A drone's outer wing has ASA skins that lengthen in the sun, over a carbon spar that does not. One rib is wanted to hold the skins' shape there and carry 16 N of lift, while skins and spar move past each other by up to 3 mm.

In wing coordinates (x forward, z up) the skins' insides are at z = 12.5 and −7.3 at x = −159, 16.5 and −9.4 at x = −208, and 7.2 and −6.4 at x = −306. The rib fits between a notch ending at x = −145 and a rear spar at x = −318. The 14 mm spar crosses at x = −230, z = 3, swept 22.5 degrees. Two 3 mm foam webs, slotted from below up to z = 2, cross at x = −193 (swept 27 degrees) and −244 (22.5 degrees). Quantity: 400 a year.

A plywood rib would hold the skins back as they warm, so this one is cut from ASA too, 3 mm thick, and grows with them. It is bonded to the skins but not to the spar, which slides in a slot of 16.8 × 14.2 mm. About 5 mm of plastic remains above and below the slot.

The webs drop in from above: two slots, open at the top, reach down to z = 2, where the webs' own slots end. They are 5.1 and 4.7 mm wide, because the webs cross at an angle.

The load is small, so three round-ended windows lighten the rib by about 3 g. One weak place is the 3.3 mm finger between the spar's slot and the web slot behind it; it is supported once the web is bonded in. The outline is laser-cut and needs no tool.

The part in CadQuery (millimetres):

```python
"""Outer rib, drawn lying flat: x is the wing's x, y is the wing's z, and the thickness runs along z."""

import math
import cadquery as cq

SIDES = (1, -1)  # upper and lower
PLY = 3
GLUE = 0.1
PLAY = 0.2
LEAD_X, LEAD_SWEEP, TRAIL_X, TRAIL_SWEEP = 385, 30, -70, 19  # where the edges meet the centreline, and their sweep
ROOT_Y = 235
ROOT_GAP = 0.4
WING_Y = ROOT_Y + ROOT_GAP
SECTION = {1: (0.17, 0.21, 0.12, 0.05), -1: (0.11, 0.09, 0.10, 0.11)}  # shape factors of the reflexed 11 % section, above and below
TRAIL_HALF = 0.2
SPAR_X = 45.5
SPAR_Z = 3
SPAR_SWEEP = 22.5
SPAR_D = 14
RIBS = {  # y of the inner face; windows as x, length, height
    "Joiner rib": (455, [(-98, 44, 14)]),  # solid between spar and main sleeve, where it carries the outer wing
    "Outer rib": (900, [(-170, 28, 11), (-208, 16, 12), (-278, 48, 9)]),
    "Tip rib": (1048, [(-251, 20, 9), (-334, 40, 7)]),
}
CORE_NOTCH = 9
WEB_OFF_SPAR, WEB_SLOT_Z = 14, 2  # webs and ribs are halved into each other at this height
WEBS = {  # they join the skins and divide them into narrow panels: x at the joiner rib, the rib where each ends, and x there
    "Front web": (35, "Tip rib", -268),
    "Middle web": (None, "Tip rib", None),  # behind the spar
}
ELEVON_CHORD = 52
REAR_SPAR_AT = 6.3


def tan(degrees):
    return math.tan(math.radians(degrees))


def cos(degrees):
    return math.cos(math.radians(degrees))


def lead(y):
    return LEAD_X - y * tan(LEAD_SWEEP)


def trail(y):
    return TRAIL_X - y * tan(TRAIL_SWEEP)


def ordinate(share, y, side):
    """Height of the wing section over the chord plane, or depth under it, at a share of its chord."""
    s = min(max(share, 0), 1)
    shape = sum(math.comb(3, i) * k * s ** i * (1 - s) ** (3 - i) for i, k in enumerate(SECTION[side]))
    return (lead(y) - trail(y)) * math.sqrt(s) * (1 - s) * shape + TRAIL_HALF * s


def wing_height(x, y, side):
    return ordinate((lead(y) - x) / (lead(y) - trail(y)), y, side)


def spar_x(y):
    return SPAR_X - (y - WING_Y) * tan(SPAR_SWEEP)


def web_line(name):
    """Where a web begins, its sweep, and the y at which it ends."""
    start, rib, end = WEBS[name]
    near, far = RIBS["Joiner rib"][0] + PLY, RIBS[rib][0]
    start, end = (spar_x(y) - WEB_OFF_SPAR if x is None else x for x, y in ((start, near), (end, far)))
    return (start, near), math.degrees(math.atan2(start - end, far - near)), far


def rib_curves(y, start, end):
    """The upper and lower edge of a rib that stands between the two skins, from start to end along it."""
    stations = [start + (end - start) * (1 - cos(180 * k / 24)) / 2 for k in range(25)]
    return [
        [(u, side * (min(wing_height(u + du, y + w, side) for du in (-GLUE, GLUE) for w in (0, PLY)) - GLUE)) for u in stations]
        for side in SIDES
    ]


name = "Outer rib"

y, windows = RIBS[name]
tail = trail(y) + ELEVON_CHORD + (REAR_SPAR_AT + PLY) / cos(TRAIL_SWEEP) + 0.05
top, bottom = rib_curves(y, tail, lead(y + PLY) - CORE_NOTCH)

rib = (
    cq.Workplane("XY")
    .moveTo(*top[0])
    .spline(top[1:], includeCurrent=True)
    .lineTo(*bottom[-1])
    .spline(bottom[-2::-1], includeCurrent=True)
    .close()
    .extrude(PLY)
)

# Spar
rib = (
    rib.moveTo(spar_x(y + PLY / 2), SPAR_Z)
    .slot2D(SPAR_D / cos(SPAR_SWEEP) + PLY * tan(SPAR_SWEEP) + 2 * PLAY, SPAR_D + PLAY)
    .cutBlind(PLY)
)

# Windows
for x, long, high in windows:
    z = (wing_height(x, y, 1) - wing_height(x, y, -1)) / 2
    rib = rib.moveTo(x, z).slot2D(long, high).cutBlind(PLY)

# Web slots, open at the top
for web in WEBS:
    (x, near), sweep, _ = web_line(web)
    wide = PLY / cos(sweep) + PLY * tan(sweep) + PLAY
    rib = (
        rib.moveTo(x - (y + PLY / 2 - near) * tan(sweep), WEB_SLOT_Z + 30 / 2)
        .rect(wide, 30)
        .cutBlind(PLY)
    )

result = rib
```
